A tilting head sits on a servo that would otherwise be in full view. Two identical covers, front and rear, shall hide it. Origin: the tilt axis, which runs along x; z is up.

- Servo: 42 mm wide, 26 deep, from z = -36 to 12, with an M2 thread in its front and rear faces at z = -20. Its top edges at front and rear are rounded to a radius of 8 mm.
- Horns: 18 mm across, on the tilt axis at both sides; they turn, and reach out to x = ±27.5, where the head's arms begin.
- The head's back passes 22 mm from the axis at every tilt.
- Chest: its flat top lies at z = -28 and is 64 mm wide. It is oval, reaches 27 mm in front of the tilt axis and 19 mm behind it, and the chest falls away beyond it.
- Cables 3 mm thick rise behind the servo and leave upward through a 9 mm circle on the z-axis.

Nothing loads the covers but a hand. The rear one must come off with the head in place. 100 robots a year, so 200 covers.

The horns stick out on both sides, so a one-piece sleeve could never go over them. Splitting on the plane through the tilt axis gives two equal halves, each with a half-round notch, 18.8 mm across, that closes round the horns.

The top is an arc of 20 mm radius about the tilt axis. The head's back therefore keeps the same 2 mm gap at any tilt. The cover is 53 mm wide, which leaves 1 mm to the head's arms. With 2 mm walls there are 5 mm between servo and cover, and 3.6 mm over the servo's rounded top edge, enough for the rising cables; half of the 9 mm outlet is cut in each top.

At the foot it flares to 63 mm, to run into the chest's top without a hard step. In front it does. The rear foot reaches 21.3 mm behind the axis, where the chest's flat top has ended at 19 mm, so on the plain chest a slit would stay open under it, about 3 mm high in the middle and 4 mm at the corners. A longer rear skirt would close it, but then the halves would differ. The chest's designer is therefore asked for a land on the chest's back under this foot, flush at z = -28 and with the foot's outline: 63 mm wide, out to 21.3 mm behind the axis, corners of 13 mm radius. The land leaves the chest's opening for servo and cables free. One countersunk M2 screw holds each half, through an 8 mm boss that stands on the servo's face.

PA12 from the powder printer, painted, makes the flare and the boss in one piece.

The part in FreeCAD (millimetres):

```python
"""Neck cover. One of two like halves; its foot flares into the chest."""

import FreeCAD as App
import Part
from FreeCAD import Vector

NECK_Z = 1028
CLEAR = {2: 2.4, 2.5: 2.9, 3: 3.4, 4: 4.5, 5: 5.5, 6: 6.6}
SERVO_D = 26
HORN_D = 18
NECK_W = 53
NECK_D = 40
NECK_FOOT = 1000
NECK_FLARE = 5
HEAD_WALL = 2
X, Y, Z = Vector(1, 0, 0), Vector(0, 1, 0), Vector(0, 0, 1)
FAR = 600


def rod(start, way, d, length):
    return Part.makeCylinder(d / 2, length, Vector(start), way)


def block(x0, x1, y0, y1, z0, z1):
    return Part.makeBox(x1 - x0, y1 - y0, z1 - z0, Vector(x0, y0, z0))


def sunk(at, way, d, depth):
    """The metal that a hole for a countersunk head takes away."""
    return [
        rod(at, way, CLEAR[d], depth),
        Part.makeCone(1.13 * d, CLEAR[d] / 2, 1.13 * d - CLEAR[d] / 2, at, way),
        rod(at, -way, 2.26 * d, 1.5),
    ]


def rounded_rectangle(width, depth, r, z):
    x, y = width / 2, depth / 2
    return Part.Wire([
        Part.makeLine(Vector(r - x, -y, z), Vector(x - r, -y, z)),
        Part.makeCircle(r, Vector(x - r, r - y, z), Z, 270, 360),
        Part.makeLine(Vector(x, r - y, z), Vector(x, y - r, z)),
        Part.makeCircle(r, Vector(x - r, y - r, z), Z, 0, 90),
        Part.makeLine(Vector(x - r, y, z), Vector(r - x, y, z)),
        Part.makeCircle(r, Vector(r - x, y - r, z), Z, 90, 180),
        Part.makeLine(Vector(-x, y - r, z), Vector(-x, r - y, z)),
        Part.makeCircle(r, Vector(r - x, r - y, z), Z, 180, 270),
    ])


NECK_SCREW = -20

low = NECK_FOOT - NECK_Z


def neck(wall):
    """The round-topped neck, set in by wall; it runs on below the foot."""
    x, r, end = NECK_W / 2 - wall, NECK_D / 2 - wall, 2 * low
    profile = Part.Wire([
        Part.Arc(Vector(-x, r, 0), Vector(-x, 0, r), Vector(-x, -r, 0)).toShape(),
        Part.makeLine(Vector(-x, -r, 0), Vector(-x, -r, end)),
        Part.Arc(Vector(-x, -r, end), Vector(-x, 0, end - r), Vector(-x, r, end)).toShape(),
        Part.makeLine(Vector(-x, r, end), Vector(-x, r, 0)),
    ])
    body = Part.Face(profile).extrude(X * (2 * x))
    rims = [e for e in body.Edges if abs(e.CenterOfMass.x) > x / 2]
    return body.makeFillet(6 - wall, rims)


sections = []
for high, out in ((0, 1), (0.4, 0.45), (1, 0.12), (1.8, -0.04)):
    sections.append(rounded_rectangle(
        NECK_W + 2 * out * NECK_FLARE,
        NECK_D + 0.5 * out * NECK_FLARE,
        6 + 1.4 * out * NECK_FLARE,
        low + high * NECK_FLARE,
    ))
foot = Part.makeLoft(sections, True, False, False, 8)

# The outer neck ends inside the foot, which is wider there
outer = neck(0).common(block(-FAR, FAR, -FAR, FAR, low + NECK_FLARE / 2, FAR))
cover = foot.fuse(outer).cut(neck(HEAD_WALL))
cover = cover.common(block(-FAR, FAR, 0, FAR, -FAR, FAR))
cover = cover.fuse(rod((0, SERVO_D / 2, NECK_SCREW), Y, 8, (NECK_D - SERVO_D) / 2 - 1))
cover = cover.cut([
    rod((-FAR / 2, 0, 0), X, HORN_D + 0.8, FAR),
    rod((0, 0, 10), Z, 9, 20),
    *sunk(Vector(0, NECK_D / 2, NECK_SCREW), -Y, 2, 10),
])

result = cover
Part.show(result)
```
